This cover closes the back and left of a robot's elbow, over a motor. Datum: where the elbow axis (y, left) and the forearm axis (x, forward) cross; z is up.

Seen from above, the casting's edge runs along y = -22 from the back to x = -21, then at 45° forward and left. The cover should continue the casting's surface: back end at x -73, left side at y 62 to 65, top and bottom at z ±57 to ±59.

Two M4 threads lie at x 33, z ±42, on faces at y 37.5 that look left. The motor fills x -54 to 45, y 16 to 57, z -27 to 20.

It comes off to the left for service. It carries no load but gets knocked, and its screw heads may not catch on packaging. Annual quantity 1,500.

With no load to carry, the cover only has to follow a rounded surface and survive knocks. ABS does both. Injection moulding gives the double-curved shape and the screw recesses in one step, and 1,500 a year can pay for the tool.

The wall is 2.5 mm. On the left its inside lies near y 60 to 62, so the motor at y 57 stays clear.

Cover and casting would never meet exactly along such a long, angled edge. The cover therefore stands on a small foot at each screw, and everywhere else it keeps a 0.6 mm gap. The gap looks even but does not seal.

Both screws sit in scooped recesses, so their heads lie below the surface. The floor under each head is 3 mm thick with a 4.5 mm hole. The scoops widen outward by 3° a side, which lets the tool draw out of them.

The cover's slanting edge limits how far forward each scoop can run: at the scoop's floor (y 40.5) the edge stands at x 40.6. A scoop that ran on to x 43.5 would break through it and leave a hole of about 3 by 7 mm, through which dirt and small parts could fall in beside the motor. The front side of each scoop therefore stands at x 37.5 at the floor, and runs straight past the screw. This clears the 7.6 mm screw head by 0.7 mm, and leaves 2.2 mm of wall, measured square to the edge.

The part in build123d (millimetres):

```python
"""Elbow cover."""

import math
from collections import namedtuple
from functools import cache
from build123d import *

J2_FORWARD = 100
J2_HEIGHT = 412
FOREARM = 400
JOINT_GAP = 1.5
COVER_WALL = 2.5
SEAM = 0.6
WELL_D = 9
WELL_FLOOR = 3
WELL_DRAFT = 1.5
CLEAR = {3: 3.4, 4: 4.5, 5: 5.5, 8: 9}
J1_FACE = 265
DOME_R = 76
DOME_LEAN = 39
SHOULDER_ROWS = [((75, J1_FACE), (-75, J1_FACE), 75, 75, 2), ((77, 277), (-75, 288), 75, 75, 2.03), ((82, 289), (-73, 312), 75, 74, 2.15),
                 ((90, 300), (-65, 337), 75, 73, 2.3), ((99, 309), (-53, 362), 75, 72, 2.45), ((109, 319), (-38, 386), 74, 71, 2.55),
                 ((119, 328), (-20, 409), 73, 70, 2.6), ((129, 337), (2, 430), 72, 70, 2.6), ((138, 345), (26, 450), 71, 70, 2.6)]
DOME_WIDTH, DOME_FULLNESS = 70, 2.6
SEAM_SLOPE = 28
SHOULDER_SEAM = Plane(Pos(48, 0, 414) * Rot(0, -SEAM_SLOPE, 0))
SHOULDER_WELLS = [(-8, 62, 90), (103, 25, 35), (-58, -50, -115)]  # place on the seam, and the way the scoop opens
HUB_NOTCH = (22, -22, 390)  # the corner at which the cover goes round the J2 hub
HUB_NOTCH_R, HUB_BLEND_R = 12, 25  # the loaded rim runs into the hub in a curve
J4_FACE = 106
ELBOW_ROWS = [(-42, -46, 64, 57.5, 3, 2.7, -28), (-10, -52, 65, 58.3, 3, 2.7, -25), (25, -58, 65, 58.6, 2.8, 2.6, -16), (60, -59, 62, 58.4, 2.3, 2.3, -6),
              (88, -58, 58.3, 58, 2, 2, 0), (J4_FACE - JOINT_GAP, -58, 58, 58, 2, 2, 0)]
ELBOW_TAIL, TAIL_FULLNESS = 31, 2.7
FOREARM_ROWS = [(J4_FACE, -58, 58, 58, 2, 2, 0), (120, -59, 58, 58, 2.05, 2.05, 0), (136, -67, 57, 58.5, 2.3, 2.3, 0), (160, -104, 56, 59, 3.4, 2.8, 0),
                (180, -129, 55, 59.5, 5, 3.2, 0), (205, -134, 55, 59.5, 6, 3.5, 0), (254, -134, 55, 59.5, 6, 3.6, 0), (266, -134, 53, 59, 6, 3.6, -3),
                (274, -134, 41, 58.5, 6, 3.7, -15), (290, -134, -10, 56.5, 6, 4, -58), (305, -134, -52, 55, 5.5, 4.4, -84), (321, -134, -67, 54, 5, 4.2, -91),
                (348, -134, -70, 54.5, 5, 4, -92), (FOREARM, -134, -70, 56, 5, 4, -92)]
ELBOW_SEAM = [(-150, -22), (-21, -22), (150, 149)]  # seen from above
ELBOW_SEAT, ELBOW_WELLS, ELBOW_SCOOP = 37.5, [(33, 42, 90), (33, -42, -90)], 25
MOTOR_SEAT = 27
CHEEK_BLEND_R = 15  # the loaded rim runs into the cheek's wall in a curve
MOTOR_SEAM = [(50, 70), (108.5, 70), (110.5, MOTOR_SEAT), (269, MOTOR_SEAT), (271, -6, CHEEK_BLEND_R), (520, -6)]
DRIVER_BAY, DRIVER_BAY_R = (62, 90), 28  # a bay in that wall, round the J4 axis, lets a straight driver reach the J4 screws; the cover fills it
MOTOR_WELLS = [(x, side * z, side * 90) for x, z in ((117, 40), (187, 49), (263, 49)) for side in (1, -1)]


def polar(r, angle, centre=(0, 0)):
    return centre[0] + r * math.cos(math.radians(angle)), centre[1] + r * math.sin(math.radians(angle))


def bolt_circle(d, count, start=None):
    return [polar(d / 2, (180 / count if start is None else start) + 360 * k / count) for k in range(count)]


def facing_left(y, x=0, z=0):
    return Plane((x, y, z), x_dir=(1, 0, 0), z_dir=(0, 1, 0))


CUT = Mode.SUBTRACT
Holes = namedtuple("Holes", "plane spots d depth kind")  # kind: "drill", "ream" or "tap" go through, "blind" is tapped, "dowel" is blind and reamed


def disc(plane, d, z0, z1, spots=((0, 0),), mode=Mode.ADD, taper=0):
    with BuildSketch(plane.offset(z0)) as outline:
        with Locations(*spots):
            Circle(d / 2)
    extrude(outline.sketch, z1 - z0, taper=taper, mode=mode)


def slab(plane, size, radius, z0, z1, spots=((0, 0),), mode=Mode.ADD, taper=0):
    with BuildSketch(plane.offset(z0)) as outline:
        with Locations(*spots):
            RectangleRounded(*size, radius) if radius else Rectangle(*size)
    extrude(outline.sketch, z1 - z0, taper=taper, mode=mode)


def tongues(plane, d, length, z0, z1, spots, mode=Mode.ADD, taper=0):
    """Round-ended bars, each from (x, y) toward its angle."""
    with BuildSketch(plane.offset(z0)) as outline:
        for x, y, angle in spots:
            with Locations(polar(length / 2, angle, (x, y))):
                SlotCenterToCenter(length, d, rotation=angle)
    extrude(outline.sketch, z1 - z0, taper=taper, mode=mode)


def figure(plane, points):
    """A closed outline; a third number rounds that corner."""
    with BuildSketch(plane) as outline:
        Polygon(*[p[:2] for p in points], align=None)
        for x, y, radius in (p for p in points if len(p) > 2):
            fillet(outline.vertices().sort_by_distance((x, y, 0))[0], radius)
    return outline.sketch


def prism(plane, points, z0, z1, mode=Mode.ADD):
    extrude(figure(plane.offset(z0), points), z1 - z0, dir=plane.z_dir, mode=mode)


def oval(a, b, right, left, n_right, n_left, mid=0):
    """Points round a section through the side-view points a and b, from y = right to left. n: 2 an ellipse, 6 nearly square."""
    points = []
    for c, s in bolt_circle(2, 28):
        n, reach = (n_left, left - mid) if s > 0 else (n_right, mid - right)
        r = (abs(c) ** n + abs(s) ** n) ** (-1 / n)
        points.append(((a[0] + b[0] + (a[0] - b[0]) * c * r) / 2, mid + reach * s * r, (a[1] + b[1] + (a[1] - b[1]) * c * r) / 2))
    return points[17:] + points[:17]


def eased(rows, count):
    """Rows at even steps, on curves that pass through the given ones without overshoot."""
    steps = [math.dist(a[:4], b[:4]) for a, b in zip(rows, rows[1:])]
    rates = [[(v - u) / h for u, v in zip(a, b)] for a, b, h in zip(rows, rows[1:], steps)]
    slopes = [rates[0], *([2 * p * q / (p + q) if p * q > 0 else 0 for p, q in zip(a, b)] for a, b in zip(rates, rates[1:])), rates[-1]]
    out = []
    for i in range(count):
        s, k = i * sum(steps) / (count - 1), 0
        while k < len(steps) - 1 and s > steps[k]:
            s, k = s - steps[k], k + 1
        t, h = s / steps[k], steps[k]
        out.append([(1 + 2 * t) * (1 - t) ** 2 * a + t * (1 - t) ** 2 * h * p + t * t * (3 - 2 * t) * b + t * t * (t - 1) * h * q
                    for a, b, p, q in zip(rows[k], rows[k + 1], slopes[k], slopes[k + 1])])
    return out


def skin(rings):
    """One smooth solid through closed rings of points. The four quarters of a ring meet at a hair's angle, which keeps the loft from twisting."""
    def outline(ring):
        n, p = len(ring), [Vector(q) for q in ring] * 2
        way = lambda k: ((p[k + 1] - p[k - 1]) * 8 - (p[k + 2] - p[k - 2])) / 12
        cuts = [n * k // 4 for k in range(5)]
        return Wire([Edge.make_spline(p[a:b + 1], [way(a), way(b) + (p[b] - p[a]) / 10000], parameters=list(range(b - a + 1)), scale=False) for a, b in zip(cuts, cuts[1:])])
    return Solid.make_loft([outline(ring) for ring in rings])


def thinned(rows, wall):
    """The rows of a link along x, a wall further in."""
    def lean(k, i):
        a, b = rows[max(k - 1, 0)], rows[min(k + 1, len(rows) - 1)]
        return wall * math.hypot(1, (b[i] - a[i]) / (b[0] - a[0]))
    return [(r[0], r[1] + lean(k, 1), r[2] - lean(k, 2), r[3] - wall, *r[4:]) for k, r in enumerate(rows)]


def link_skin(rows):
    return skin([oval((x, h), (x, -h), right, left, *rest) for x, right, left, h, *rest in rows])


@cache
def shoulder_skin(wall=0):
    rings = []
    equator = (*(v for turn in (-90, 90) for v in polar(DOME_R, DOME_LEAN + turn, (J2_FORWARD, J2_HEIGHT))), DOME_WIDTH, DOME_WIDTH, DOME_FULLNESS)
    rows = [(*a, *b, *rest) for a, b, *rest in SHOULDER_ROWS] + [equator]
    rows = rows[:1] + [[u + (v - u) * t for u, v in zip(p, q)] for p, q in zip(rows, rows[1:]) for t in (0.25, 0.75)]
    for xa, za, xb, zb, left, right, n in rows:
        way = math.degrees(math.atan2(zb - za, xb - xa))
        rings.append(oval(polar(wall, way, (xa, za)), polar(-wall, way, (xb, zb)), wall - right, left - wall, n, n))
    for angle in (5, 15, 25, 35, 45, 55, 64, 72, 79, 85, 88.5):
        across, along = polar(1, angle)
        centre, r = polar((DOME_R - wall) * along, DOME_LEAN, (J2_FORWARD, J2_HEIGHT)), (DOME_R - wall) * across
        width, n = (DOME_WIDTH - wall) * (1 - along ** DOME_FULLNESS) ** (1 / DOME_FULLNESS), 2.2 + (DOME_FULLNESS - 2.2) * across ** 2
        rings.append(oval(polar(r, DOME_LEAN - 90, centre), polar(r, DOME_LEAN + 90, centre), -width, width, n, n))
    return skin(rings)


@cache
def elbow_skin(wall=0):
    rows = thinned(eased(ELBOW_ROWS, 13), wall)
    x, right, left, h, n_right, n_left, mid = rows[0]
    tail = []
    for angle in (86, 79, 71, 62, 53, 44, 34, 23, 12):
        c, s = polar(1, angle)
        r = (c ** TAIL_FULLNESS + s ** TAIL_FULLNESS) ** (-1 / TAIL_FULLNESS)
        tail.append((x - (ELBOW_TAIL - wall) * s * r, mid + (right - mid) * c * r, mid + (left - mid) * c * r, h * c * r, n_right, n_left, mid))
    return link_skin(tail + rows)


@cache
def forearm_skin(wall=0):
    rows = thinned(eased(FOREARM_ROWS, 34), wall)
    x, right, left, h, n_right, n_left, mid = rows[-1]
    for angle in (13, 26, 39, 52, 64, 75, 84):
        c, s = polar(1, angle)
        f = (1 - s ** 8) ** (1 / 5)
        rows.append((x + h * s, mid + (right - mid) * f, mid + (left - mid) * f, h * c, 3 + (n_right - 3) * c, 3 + (n_left - 3) * c, mid))
    return link_skin(rows)


Cover = namedtuple("Cover", "skin seat wells seam scoop", defaults=(None, 0))
SHOULDER_COVER = Cover(shoulder_skin, SHOULDER_SEAM, SHOULDER_WELLS)
ELBOW_COVER = Cover(elbow_skin, facing_left(ELBOW_SEAT), ELBOW_WELLS, ELBOW_SEAM, ELBOW_SCOOP)
MOTOR_COVER = Cover(forearm_skin, facing_left(MOTOR_SEAT), MOTOR_WELLS, MOTOR_SEAM)


def beyond_seam(cover, gap, mode):
    """All that lies on the cover's side of its seam."""
    if cover is SHOULDER_COVER:
        with BuildPart() as side:
            slab(cover.seat, (400, 400), 0, gap, 90)
            slab(Plane.XY.offset(HUB_NOTCH[2]), (300 + 2 * gap, 300 + 2 * gap), HUB_NOTCH_R + gap, 0, 105, [(HUB_NOTCH[0] + 150, HUB_NOTCH[1] - 150)], CUT, 3)
            rim = side.faces().filter_by(cover.seat).sort_by(Axis(cover.seat.location))[0]
            fillet(rim.edges().sort_by_distance(HUB_NOTCH)[:3], HUB_BLEND_R - gap)
        return add(side.part, mode=mode)
    if not cover.seam:
        return slab(cover.seat, (1200, 1200), 0, gap, 200, mode=mode)
    ways = [math.degrees(math.atan2(b[1] - a[1], b[0] - a[0])) for a, b in zip(cover.seam, cover.seam[1:])]
    line = [(*polar(gap / math.cos(math.radians(b - a) / 2), (a + b) / 2 + 90, p), *(r - gap for r in p[2:])) for p, a, b in zip(cover.seam, ways[:1] + ways, ways + ways[-1:])]
    with BuildPart() as side:
        prism(Plane.XY, line + [(line[-1][0], 200), (line[0][0], 200)], -200, 200)
        if cover is MOTOR_COVER:
            slab(Plane.YZ, [v - 2 * gap for v in DRIVER_BAY], DRIVER_BAY_R - gap, line[-2][0], line[-1][0])
    add(side.part, mode=mode)


def cover_screws(cover):
    return Holes(cover.seat, [w[:2] for w in cover.wells], 4, 9, "blind")


def screw_wells(cover, wall):
    """The scoops in which the screw heads lie; with a wall, their backs."""
    d, floor = WELL_D + 1.6 * wall, 0 if wall else WELL_FLOOR
    if not cover.scoop:
        return tongues(cover.seat, d, 25, floor, 60, cover.wells, CUT, -WELL_DRAFT)
    for x, y, _ in cover.wells:
        side, r = math.copysign(1, y), d / 2
        with BuildSketch(cover.seat.offset(floor)) as outline:
            # The front side runs straight past the screw head, and stays behind the cover's slanting edge
            Polygon(*[(x + 3, y - side * 6), (x + 3, y + side * 4), (x - 3, y + side * 16), (x - cover.scoop, y - side * 3)][::int(side)], align=None)
            offset(amount=r - 3)
        extrude(outline.sketch, 30, taper=-2 * WELL_DRAFT, mode=CUT)


def cover_side(cover):
    """A cover stands on a foot at each screw, which leaves an even gap along its seam."""
    with BuildPart() as part:
        beyond_seam(cover, SEAM, Mode.ADD)
        tongues(cover.seat, WELL_D - 1, 150, 0, 2, cover.wells)
    return part.part


def cover_outside(cover):
    with BuildPart() as part:
        add(cover.skin())
        add(cover_side(cover), mode=Mode.INTERSECT)
        screw_wells(cover, 0)
    return part.part


def cover_room(cover):
    with BuildPart() as part:
        add(cover.skin(COVER_WALL))
        beyond_seam(cover, -2, Mode.INTERSECT)
        screw_wells(cover, COVER_WALL)
    return part.part


def cover_shell(cover):
    add(cover_outside(cover))
    add(cover_room(cover), mode=CUT)
    disc(cover.seat, CLEAR[4], 0, WELL_FLOOR, cover_screws(cover).spots, CUT)


with BuildPart() as part:
    cover_shell(ELBOW_COVER)

result = part.part
```
